A scissor lift table's arms turn on fixed pins, two at the base and two at the upper frame. Each pin is held on both sides of its arm. This part holds it on the inner side and ties it to a steel cross tube.

- Pin: 25 mm diameter, in line with a bored boss beyond the arm.
- Cross tube: upright face 45 mm from the pin's axis, flat from 20 mm below to 25 mm above it.
- Arm: its face runs 2 mm from this part, with a shim of 35 mm outside diameter in the gap.
- Pin head: its underside lies 14 mm from the arm's face.
- Load: 3 kN, vertical, at the pin.
- Indoor workshop with oil and road salt.
- 2,000 a year.

The pin's load has to reach a face 45 mm away, and the hole must line up with a boss that I don't control. A flat plate does it: laser cut from 10 mm S235, welded by its straight edge to the tube, then reamed in line with the boss, so that welding distortion doesn't matter.

With 10 mm, 2 mm stays free on each side between arm and pin head. The root is 40 high, which just fits the tube's flat. There 3 kN x 45 mm = 135 Nm on a section modulus of 2667 mm3 gives 51 N/mm2, modest for mild steel.

The nose has a radius of 24. That leaves 11.5 of metal round the hole and backs the whole 35 shim. Straight flanks join nose and root. Powder coating after welding keeps the salt off.

The model, in FreeCAD:

```python
"""Pivot lug."""

import math

import FreeCAD as App
import Part
from FreeCAD import Vector

ARM_NOSE = 24
PIN_D = 25
LUG_REACH = 45
LUG_ROOT = 40
LUG_T = 10

t = LUG_T
holes = [(0, 0, PIN_D)]

# The flanks run from the corners of the root tangent to the nose
a = math.atan2(LUG_ROOT / 2, -LUG_REACH) - math.acos(ARM_NOSE / math.hypot(LUG_REACH, LUG_ROOT / 2))
x, y = ARM_NOSE * math.cos(a), ARM_NOSE * math.sin(a)
upper = Vector(x, y, -t / 2)
lower = Vector(x, -y, -t / 2)

nose = Part.Arc(lower, Vector(ARM_NOSE, 0, -t / 2), upper).toShape()
root = Part.makePolygon([
    upper,
    Vector(-LUG_REACH, LUG_ROOT / 2, -t / 2),
    Vector(-LUG_REACH, -LUG_ROOT / 2, -t / 2),
    lower,
])
outline = Part.Face(Part.Wire([nose] + root.Edges))

part = outline.extrude(Vector(0, 0, t))
for x, y, d in holes:
    part = part.cut(Part.makeCylinder(d / 2, t + 2, Vector(x, y, -t / 2 - 1)))

result = part
Part.show(result)
```
